- Closes a drone's lithium battery pack and hangs it in the aircraft.
- Datum: the pack's floor (z), front (y) and mid-plane (x).
- Base: an open case, 84 x 175 mm at z 18.4, sides leaning in by 0.8° above; rim at z 29.4.
- Aircraft: the pack slides in on two ledges, tops at z 20.4, x 42.5 to 47.3, ending at y 126. Two runners at x ±30.5 lie overhead at z 46.8.
- Inside: cell holders at x ±30 to 33 and an upright board, 80 x 1.6 mm at y 155, tops at z 44.7. A connector 30 mm wide, back at y 8.6, is pushed rearward on mating. Latch magnets at x ±38.9, y 161.4, tops at z 29.2, slide 3.2 inward and must not rise. The latches' pegs, 3.6 mm square at y 164, z 25, slide in slots through the base's ribs at x ±15.3, open at the top.
- Loads at 10 g: 95 N hanging on ledges, or 125 N down from runners.
- Flame-retardant; 3,000 a year.

The lid carries the whole pack, so its joint to the base matters most. Skirts lap the base's sides by 9 mm over 146 mm and are glued: some 2,550 mm², loaded by 95 N with only 0.04 MPa. The rails stand on these skirts, 2 mm thick and reaching x 46, so they rest 3.5 mm wide on the ledges. Their noses rise 4 mm over 20 mm to lead the pack in.

Two ridges, 2.4 mm wide, run under the runners with 0.45 mm of play. They stand above the cell holders, so the landing load passes straight down and does not bend the 1.2 mm roof. The roof's front edge is bevelled for entry.

Ribs inside do the holding: pairs that form slots for the board, two behind the connector, one 0.3 mm above each magnet's path, and one that closes the slot over each latch's peg. All of it draws upward or downward, so flame-retardant PC-ABS is moulded in a tool without slides.

The part in CadQuery (millimetres):

```python
"""Pack lid. y counts from the aircraft's origin: the pack's front lies at y = -34."""

from math import atan2, cos, radians, sin, tan
import cadquery as cq

WALL = 1.4
BELLY = 19
PACK_HALF, PACK_Y, PACK_WAIST, PACK_SEAM, PACK_TOP, PACK_WALL = 42, (-34, 141), 18.4, 29.4, 46, 1.2
PACK_DRAFT, ROOF_R = 0.8, 2.6
SKIRT_END, GLUE_GAP = 116, 0.1  # the lid's skirts lap the base's sides by 9 mm, from the rails up
RAIL_X = 46
RAIL_Y = (-30, 90)
RAIL_T = 2
RAIL_RAMP = (20, 4)
PACK_BROW = (7, 2.5)
ROOF_PLAY = 0.45
LATCH_Y = 130
LATCH_TRAVEL = 3.2
SPRING_RIB_X = 16
PEG_W = 3.6
PEG_Z = 25
MAGNET_AT = (38.9, 127.4)
BMS_Y = 121
BMS_SIZE = (80, 38)
PLUG_DEEP = 8.6
FRAME_Z = 47
BOARD_T = 1.6
RUNNER_X = 30.5
RUNNER_DROP = 0.2
RIB_DRAFT = 0.6


def slope(angle):
    return tan(radians(angle))


LEDGE = BELLY + WALL
PACK_INSIDE = PACK_HALF - PACK_WALL


def pack_half(wall=0.0):
    """The case from its waist up to its top; with wall, the room in it."""
    side = wall / cos(radians(PACK_DRAFT))
    top = PACK_TOP - wall
    run, drop = PACK_BROW
    y, z = PACK_Y[0], PACK_TOP - drop
    tilt = atan2(drop, run)
    brow = (
        cq.Workplane("YZ")
        .polyline([(y - run, z - drop), (y + 3 * run, z + 3 * drop), (y - run, z + 3 * drop)])
        .close()
        .extrude(50, both=True)
        .translate((0, wall * sin(tilt), -wall * cos(tilt)))
    )
    return (
        cq.Workplane("XY", origin=(0, sum(PACK_Y) / 2, PACK_WAIST))
        .rect(2 * (PACK_HALF - side), PACK_Y[1] - PACK_Y[0] - 2 * side)
        .extrude(top - PACK_WAIST, taper=PACK_DRAFT)
        .cut(brow)
        .edges()
        .filter(lambda e: abs(e.Center().x) > 30 and e.Center().z > top - 4)
        .fillet(ROOF_R - wall)
    )


PLUG_RIB_X, PLUG_BACK = 9, PACK_Y[0] + PLUG_DEEP


def sole(y):
    """The height of a rail's underside. Its nose turns up."""
    run, rise = RAIL_RAMP
    return LEDGE + rise * max(1 - (y - RAIL_Y[0]) / run, 0)


def beside_base(z):
    """The inner face of a skirt."""
    return PACK_HALF + GLUE_GAP - (z - PACK_WAIST) * slope(PACK_DRAFT)


def skirt():
    """It laps the base's side, and is glued to it."""
    shoulder = PACK_SEAM + PACK_WALL
    section = [
        (beside_base(z) + out, z)
        for out, z in (
            (0, PACK_WAIST),
            (PACK_WALL, PACK_WAIST),
            (PACK_WALL, shoulder),
            (-0.6, shoulder + 1.8),
            (-0.6, PACK_SEAM),
            (0, PACK_SEAM),
        )
    ]
    front, bend = RAIL_Y[0], RAIL_Y[0] + RAIL_RAMP[0]
    side_view = [
        (front, sole(front)),
        (bend, LEDGE),
        (SKIRT_END, LEDGE),
        (SKIRT_END - (PACK_TOP - LEDGE) * slope(1), PACK_TOP),
        (front + (PACK_TOP - sole(front)) * slope(1), PACK_TOP),
    ]
    return (
        cq.Workplane("XZ")
        .polyline(section)
        .close()
        .extrude(200, both=True)
        .intersect(cq.Workplane("YZ").polyline(side_view).close().extrude(60))
    )


def rail():
    (y0, y1), root = RAIL_Y, PACK_HALF + 0.5
    bend = y0 + RAIL_RAMP[0]
    side_view = [
        (y0, sole(y0)),
        (bend, LEDGE),
        (y1, LEDGE),
        (y1, LEDGE + RAIL_T),
        (bend, LEDGE + RAIL_T),
        (y0, sole(y0) + RAIL_T),
    ]
    plan = [(root, y0 + 0.2), (root + 0.6, y0 + 0.2), (RAIL_X, y0 + 6), (RAIL_X, y1), (root, y1)]
    return (
        cq.Workplane("XY")
        .polyline(plan)
        .close()
        .extrude(60)
        .intersect(cq.Workplane("YZ").polyline(side_view).close().extrude(60))
    )


def rib(x0, x1, y0, y1, z0, z1):
    """A rib of the given size at its free end z0, widening toward its root at z1 by the draft angle."""
    grow = 2 * (z1 - z0) * slope(RIB_DRAFT)
    root = cq.Plane(origin=((x0 + x1) / 2, (y0 + y1) / 2, z1), xDir=(1, 0, 0), normal=(0, 0, -1))
    return cq.Workplane(root).rect(x1 - x0 + grow, y1 - y0 + grow).extrude(z1 - z0, taper=RIB_DRAFT)


def lid_ribs():
    """One closes the slot over a latch's peg, one keeps its magnet in its pocket, and one takes the push of the blades from the receptacle's back."""
    x, peg, roof = SPRING_RIB_X - 0.7, PEG_W / 2, PACK_TOP - PACK_WALL / 2
    return (
        rib(x - 0.45, x + 0.45, LATCH_Y - 3, PACK_Y[1], PACK_SEAM + 0.1, roof)
        .union(rib(x - 0.5, x + 0.5, LATCH_Y - peg, LATCH_Y + peg, PEG_Z + peg + 0.15, roof))
        .union(rib(MAGNET_AT[0] - LATCH_TRAVEL - 1, PACK_HALF, MAGNET_AT[1] - 0.4, MAGNET_AT[1] + 0.4, PACK_SEAM + 0.1, roof))
        .union(rib(PLUG_RIB_X - 0.4, PLUG_RIB_X + 0.4, PACK_Y[0], PLUG_BACK + 5, PACK_SEAM, roof))
        .union(rib(PLUG_RIB_X - 0.4, PLUG_RIB_X + 0.4, PLUG_BACK + 0.1, PLUG_BACK + 4.9, 24.5, PACK_SEAM + 1))
        .intersect(pack_half(PACK_WALL / 2))
        .mirror("YZ", union=True)
    )


RIDGE_TOP = FRAME_Z - RUNNER_DROP - ROOF_PLAY
GATE_PAD = (0, sum(PACK_Y) / 2, RIDGE_TOP)  # a flat cone on the roof, as high as its ribs, where the sprue is cut off


def make_pack_lid():
    above_seam = cq.Workplane("XY", origin=(0, 0, PACK_SEAM)).box(400, 400, 150, centered=(True, True, False))
    lid = pack_half().intersect(above_seam)
    lid = lid.union(skirt().union(rail()).mirror("YZ", union=True))

    # landing loads pass from the frame's runners through these ribs into the cell holders
    y0, y1, top = PACK_Y[0] + PACK_BROW[0], PACK_Y[1] - 3, RIDGE_TOP
    ridge = (
        cq.Workplane("YZ")
        .polyline([(y0, PACK_TOP - 0.5), (y1, PACK_TOP - 0.5), (y1, top), (y0 + 4, top)])
        .close()
        .extrude(1.2, both=True)
    )
    lid = lid.union(ridge.translate((RUNNER_X, 0, 0))).union(ridge.translate((-RUNNER_X, 0, 0)))

    pad_height = GATE_PAD[2] - (PACK_TOP - 0.5)
    pad = cq.Solid.makeCone(
        2 + pad_height * slope(60), 2, pad_height, cq.Vector(GATE_PAD[0], GATE_PAD[1], PACK_TOP - 0.5), cq.Vector(0, 0, 1)
    )
    lid = lid.union(cq.Workplane(obj=pad))

    lid = lid.cut(pack_half(PACK_WALL)).union(lid_ribs())
    for y in (BMS_Y - 0.75, BMS_Y + BOARD_T + 0.75):  # slots for the board
        slot_rib = rib(BMS_SIZE[0] / 2 - 1.5, PACK_INSIDE + 0.3, y - 0.45, y + 0.45, PACK_TOP - 6, PACK_TOP - 1.1)
        lid = lid.union(slot_rib.intersect(pack_half(PACK_WALL / 2)).mirror("YZ", union=True))
    return lid


result = make_pack_lid()
```
